Magnet body of a spring-applied 24 V motor brake. Its coil must pull back an armature against six springs, 680 N in all, over 0.2 mm. Distances run rearward from the pole face; angles from the right, anticlockwise, seen from behind.

- The brake slides over a bearing 35 mm across.
- Coil: 48.2 to 63.8 mm across, 18.5 mm long. Its leads leave to the rear, 28 mm above the axis, in a plug stem of 6.4 x 3.6 mm.
- Springs: 7 mm across, working length 17.2 mm with the gap open, on a 74 mm circle, 18° either side of the screws.
- M4 screws from both ends on a 72 mm circle at 30°, 150° and 270°, entering up to 8.2 mm.
- The rear housing's face is at 25 mm, with a 40 mm register over 2 mm deep. A 3 x 8 mm dowel at 210° on the screw circle stands 3.5 mm out.
- Motor leads pass over the body in a tray, its underside 33.3 mm above the axis.
- Room: 89 mm across. 5,000 a year.

The body is the magnet's iron path, so it is low-carbon steel: S235 bar, turned, with pockets and holes milled, then zinc-plated.

The bore is 36 mm, to pass the bearing. The coil's pocket runs from 48 to 64 mm and is 19 mm deep. That leaves an inner pole of 792 mm² and a 6 mm floor. Where the flux turns into the floor it has 2π × 24 × 6 = 905 mm², so the floor doesn't choke the pole.

The outside is 84 mm. The spring pockets, 7.5 mm wide and 17 mm deep, then keep 1.25 mm of wall both to the coil and to the rim. A flat 33 mm above the axis makes way for the leads.

Each screw hole is drilled through and tapped 10 mm from both faces, so three holes serve six screws. A 39.9 mm pilot centres the body in the housing, and the dowel sets its angle.

CAD program (build123d, mm):

```python
"""Brake body."""

from math import cos, radians, sin
from build123d import *

pitch = {2.5: 0.45, 3: 0.5, 4: 0.7, 6: 1}
rear_bearing = (17, 35, 10)
dowel_tight = 0.02
brake_d, brake_l, brake_bore, brake_flat = 84, 25, rear_bearing[1] + 1, 33
brake_pilot_d = 40
brake_pilot_h = 2
brake_pilot_play = 0.1
pocket_in, pocket_out, pocket_depth = 48, 64, 19
brake_circle, brake_angles, brake_thread = 72, (30, 150, 270), 10
brake_dowel = (3, 8)
dowel_angle = 210
dowel_sunk = 4.5
brake_plug_y, brake_plug_hole = (pocket_in + pocket_out) / 4, 7
spring_circle = 74
spring_spread = 18
spring_hole = 7.5
spring_depth = 17


def polar(r, angle):
    return r * cos(radians(angle)), r * sin(radians(angle))


def outline(corners, plane=Plane.XY):
    """A face through corners (x, y), or (x, y, radius) where they are rounded."""
    with BuildSketch() as sketch:
        with BuildLine():
            Polyline([corner[:2] for corner in corners], close=True)
        make_face()
        for x, y, radius in (corner for corner in corners if len(corner) == 3):
            fillet(sketch.vertices().sort_by_distance((x, y, 0))[0], radius)
    face = sketch.face()
    return plane * (face if face.normal_at().Z > 0 else -face)


def half_section(corners):
    """The face that is revolved about z, from corners (r, z)."""
    return outline(corners, Plane.XZ)


standing = (Align.CENTER, Align.CENTER, Align.MIN)
brake_screws = [polar(brake_circle / 2, a) for a in brake_angles]
spring_seats = [polar(spring_circle / 2, a + side * spring_spread) for a in brake_angles for side in (1, -1)]
dowel_spot = polar(brake_circle / 2, dowel_angle)


def brake_section(bore):
    """Round, with a flat on top that leaves a channel for the leads."""
    with BuildSketch() as section:
        Circle(brake_d / 2)
        Circle(bore / 2, mode=Mode.SUBTRACT)
        with Locations((0, brake_flat)):
            Rectangle(brake_d, brake_d, align=(Align.CENTER, Align.MIN), mode=Mode.SUBTRACT)
    return section.sketch


brake_pilot_r, brake_top = (brake_pilot_d - brake_pilot_play) / 2, brake_l + brake_pilot_h
brake_pilot = [(brake_pilot_r - 0.3, brake_top), (brake_pilot_r, brake_top - 0.3), (brake_pilot_r, brake_l)]
dowel_drill, dowel_drilled, dowel_reamed = brake_dowel[0] - 0.2, dowel_sunk + 2, dowel_sunk + 1

with BuildPart() as body:
    extrude(brake_section(brake_bore), brake_l)
    revolve(half_section([*brake_pilot, (brake_bore / 2, brake_l), (brake_bore / 2, brake_top)]), Axis.Z)
    Cone(brake_bore / 2 + 0.3, brake_bore / 2, 0.3, align=standing, mode=Mode.SUBTRACT)
    with BuildSketch():
        Circle(pocket_out / 2)
        Circle(pocket_in / 2, mode=Mode.SUBTRACT)
    extrude(amount=pocket_depth, mode=Mode.SUBTRACT)
    with Locations(spring_seats):
        Cylinder(spring_hole / 2, spring_depth, align=standing, mode=Mode.SUBTRACT)
    with Locations((0, brake_plug_y)):
        Hole(brake_plug_hole / 2)
    # Each screw hole is drilled through and tapped from both faces
    with Locations(brake_screws):
        Hole((4 - pitch[4]) / 2)
        with Locations((0, 0, 0), (0, 0, brake_l - brake_thread)):
            Cylinder(2, brake_thread, align=standing, mode=Mode.SUBTRACT)
    with Locations((*dowel_spot, brake_l)):
        Hole((brake_dowel[0] - dowel_tight) / 2, dowel_reamed)
        Hole(dowel_drill / 2, dowel_drilled)

result = body.part
```
